We need the main body of a foam-faced vacuum gripper: vacuum chamber, valve block and mounting rail in one, 959 mm long between two end caps, 130 wide and 60 high. Heights count from the underside, x from the middle.

- Below: 133 valve balls of 5 mm, in five rows 22 apart and 53 columns 17.5 apart, filled alternately. A film, bonded to the underside with 0.5 tape, holds them in. Open, a ball's centre lies 1.4 up; it rises 2.5 to shut. A shut valve must leak slightly, so that it can reopen.
- Above: slot-10 nuts, M8, on lines at x ±45, free to slide.
- Sides: a slot-6 hammer nut at height 31.
- Each end: M5 screws at (±60, 12.5) and (±58.5, 51), 4 mm dowels at (±60, 5).
- Inside: an ejector 100 wide from height 10 to 38, its lid 104 wide with screw heads up to 43, and a 20 wide ridge at x 12 up to 56.

Vacuum reaches 750 mbar. 200 a year; one simple tool is allowed.

Slots, chamber and screw channels all run the full length, so one extrusion die in 6063-T6 makes them together. The bar is then sawn, milled to length, drilled and anodised.

Five floor ribs, 9 wide and 8.5 high with the floor, give the valves depth where the walls are only 2.5. Each bore is 5.5 across, leaving 1.75 of rib at either side, and the drill's 118° cone is the ball's seat. The 2.5 throat sits 0.4 off centre and cuts past the contact circle, which gives the wanted leak.

The floor spans 107 between the corner bosses. At 750 mbar, taken as simply supported, its stress is 6 x (0.075 x 107² / 8) / 2.5² = 103 MPa, against a yield of about 170.

The screw channels are extruded at 3.8 and tapped M5 at the ends. The dowel holes are drilled in solid metal, so the extrusion's tolerance doesn't shift them.

The model, in CadQuery:

```python
"""Body."""

from math import atan2, cos, radians, sin, sqrt, tan
import cadquery as cq

LENGTH = 1000
WIDTH = 130
LEAD = 0.4  # lead-in chamfer of holes and bores
HSS_POINT = 118  # drill point
GASKET_GAP = 1.5  # room for the 2 mm gasket between the body and each cap: 25 % squeeze, and 14 % on sheet that is 0.25 thin
HEIGHT = 60
TOP_W = 119
SHOULDER_H = 18
CORNER_R = 2.5
WALL = 2.5
CHAMBER_R = 1.2
LIP_R = 0.5
SLOT_X = 45
SLOT_MOUTH, SLOT_LIP, SLOT_W, SLOT_DEEP = 10.2, 4.5, 16, 13.5  # standard profile slot 10, for M8 slot nuts
GROOVE_Z, GROOVE_MOUTH, GROOVE_LIP, GROOVE_W, GROOVE_DEEP = 31, 6.2, 2, 12, 6.5  # standard profile slot 6 in each side: a sensor bracket's hammer nut drops in and turns
RIB_W, RIB_H = 9, 8.5  # floor ribs that hold the valves
BOSS_W, BOSS_H = 11.5, 19.5  # corner bosses round the lower channels
SCREW_CHANNELS = [(side * x, z) for side in (-1, 1) for x, z in ((60, 12.5), (58.5, 51))]  # closed channels for the caps' screws
CHANNEL_D, CHANNEL_THREAD = 3.8, 14  # as extruded; its ends are drilled to the core size and tapped
CAP_DOWELS = [(side * 60, 5) for side in (-1, 1)]  # jig-drilled in solid metal, so the profile's tolerance doesn't move them
CAP_T = 19  # thickness of each end cap
BODY_L = LENGTH - 2 * (CAP_T + GASKET_GAP)
ROWS, ROW_PITCH = 5, 22
COLUMNS, COLUMN_PITCH = 53, 17.5
ROW_X = [(row - ROWS // 2) * ROW_PITCH for row in range(ROWS)]
COLUMN_Y = [(column - COLUMNS // 2) * COLUMN_PITCH for column in range(COLUMNS)]
CELLS = [(x, y) for column, y in enumerate(COLUMN_Y) for row, x in enumerate(ROW_X) if (row + column) % 2 == 0]
TAPE_T = 0.5
LOBE_R, LOBE_OFFSET, LOBE_TIP_R = 1.4, 1.55, 0.5  # clover opening in the film under each ball
BALL_D, BALL_LIFT = 5, 2.5
VALVE_D = 5.5  # 0.07 l/s lifts a ball, so 560 Nl/min shut all 133
THROAT_D, THROAT_OFFSET = 2.5, 0.4  # the throat lies off the seat's centre and so leaves a bypass of 0.075 mm2
CLOVER_TIP = LOBE_OFFSET * cos(radians(60)) + sqrt((LOBE_R + LOBE_TIP_R) ** 2 - (LOBE_OFFSET * sin(radians(60))) ** 2) - LOBE_TIP_R
BALL_Z = sqrt((BALL_D / 2) ** 2 - CLOVER_TIP**2) - TAPE_T  # the open ball lies on the clover's three tips
VALVE_DEEP = BALL_Z + BALL_LIFT + BALL_D / 2 / sin(radians(HSS_POINT / 2)) - VALVE_D / 2 / tan(radians(HSS_POINT / 2))
M5 = (5, 0.8, 4.2, 5.5)
TAP_ROOM = 2.5
DOWEL_JIG_D = 4.2
DOWEL_DEEP, DOWEL_ROOM = 6, 1.5

PROFILE = cq.Plane.named("XZ", (0, BODY_L / 2, 0))  # the profile runs from here toward -Y


def point_length(d):
    return d / 2 / tan(radians(HSS_POINT / 2))


def hole_form(*steps):
    """A hole down from z = 0 through (diameter, depth) steps, with a chamfered mouth and the drill's point."""
    mouth, (last_d, last_deep) = steps[0][0] / 2, steps[-1]
    corners, top = [(0, 0), (mouth + LEAD, 0)], LEAD
    for d, deep in steps:
        corners += [(d / 2, -top), (d / 2, -deep)]
        top = deep
    corners.append((0, -last_deep - point_length(last_d)))
    return cq.Workplane("XZ").polyline(corners).close().revolve(360, (0, 0, 0), (0, 1, 0)).val()


def tapped_form(screw, deep):
    return hole_form((screw[0], deep), (screw[2], deep + TAP_ROOM))


def on_end(y, facing, spots):
    """Places for holes at (x, z) spots in a face at y that looks toward +Y (1) or -Y (-1)."""
    return [cq.Location((x, y, z), (1, 0, 0), -90 * facing) for x, z in spots]


def from_below(z, spots):
    """Places for holes at (x, y) spots in an underside at z."""
    return [cq.Location((x, y, z), (1, 0, 0), 180) for x, y in spots]


def copies(form, places):
    return cq.Compound.makeCompound([form.moved(place) for place in places])


def outline():
    """The outline that body, caps and gaskets share: flat top, curved shoulders."""
    side, knee = WIDTH / 2, HEIGHT - SHOULDER_H
    inset = side - TOP_W / 2
    shoulder_r = (inset**2 + SHOULDER_H**2) / (2 * inset)
    half_angle = atan2(SHOULDER_H, shoulder_r - inset) / 2
    mid_x = side - shoulder_r + shoulder_r * cos(half_angle)
    mid_z = knee + shoulder_r * sin(half_angle)
    return (
        cq.Workplane(PROFILE)
        .moveTo(-side, 0)
        .lineTo(side, 0)
        .lineTo(side, knee)
        .threePointArc((mid_x, mid_z), (TOP_W / 2, HEIGHT))
        .lineTo(-TOP_W / 2, HEIGHT)
        .threePointArc((-mid_x, mid_z), (-side, knee))
        .close()
        .extrude(BODY_L)
        .edges("|Y and (<Z or >Z)")
        .fillet(CORNER_R)
    )


def vacuum_chamber():
    sides = [side * WIDTH / 2 for side in (-1, 1)]
    chamber = (
        cq.Sketch()
        .push([(0, HEIGHT / 2)])
        .rect(WIDTH - 2 * WALL, HEIGHT - 2 * WALL)
        .reset()
        .push([(x, 0) for x in ROW_X])
        .rect(RIB_W, 2 * RIB_H, mode="s")
        .reset()
        .push([(x, 0) for x in sides])
        .rect(2 * BOSS_W, 2 * BOSS_H, mode="s")
        .reset()
        .push([(x, GROOVE_Z) for x in sides])
        .rect(2 * (GROOVE_DEEP + WALL), GROOVE_W + 2 * WALL, mode="s")
        .reset()
        .push([(x, HEIGHT) for x in sides])
        .rect(WIDTH - 2 * SLOT_X + SLOT_W + 2 * WALL, 2 * (SLOT_DEEP + WALL), mode="s")
        .reset()
        .vertices()
        .fillet(CHAMBER_R)
        .reset()
    )
    return cq.Workplane(PROFILE).placeSketch(chamber).extrude(BODY_L)


def t_slot(mouth, lip, width, deep):
    """A T-slot under a face at z = 0."""
    wide = cq.Workplane(PROFILE).moveTo(0, -(lip + deep) / 2).rect(width, deep - lip).extrude(BODY_L)
    return cq.Workplane(PROFILE).rect(mouth, 2 * deep).extrude(BODY_L).union(wide)


def in_slot(v):
    return abs(abs(v.x) - SLOT_X) < SLOT_W / 2 + LIP_R


def in_groove(v):
    return abs(v.z - GROOVE_Z) < GROOVE_W / 2 + LIP_R


body = outline()
slot = t_slot(SLOT_MOUTH, SLOT_LIP, SLOT_W, SLOT_DEEP)
groove = t_slot(GROOVE_MOUTH, GROOVE_LIP, GROOVE_W, GROOVE_DEEP)
for side in (-1, 1):
    body = body.cut(slot.translate((side * SLOT_X, 0, HEIGHT)))
    body = body.cut(groove.rotate((0, 0, 0), (0, 1, 0), 90 * side).translate((side * WIDTH / 2, 0, GROOVE_Z)))
body = body.edges("|Y").filter(lambda e: in_slot(e.Center()) or in_groove(e.Center())).fillet(LIP_R)
body = body.cut(vacuum_chamber())
body = body.cut(cq.Workplane(PROFILE).pushPoints(SCREW_CHANNELS).circle(CHANNEL_D / 2).extrude(BODY_L))

# valve bores; the drill's cone is the seat
body = body.cut(copies(hole_form((VALVE_D, VALVE_DEEP)), from_below(0, CELLS)))
body = body.cut(
    cq.Workplane("XY", origin=(0, THROAT_OFFSET, RIB_H / 2))
    .pushPoints(CELLS)
    .circle(THROAT_D / 2)
    .extrude(RIB_H / 2)
)
for end in (-1, 1):
    body = body.cut(copies(tapped_form(M5, CHANNEL_THREAD), on_end(end * BODY_L / 2, end, SCREW_CHANNELS)))
    body = body.cut(copies(hole_form((DOWEL_JIG_D, DOWEL_DEEP + DOWEL_ROOM)), on_end(end * BODY_L / 2, end, CAP_DOWELS)))

result = body
```
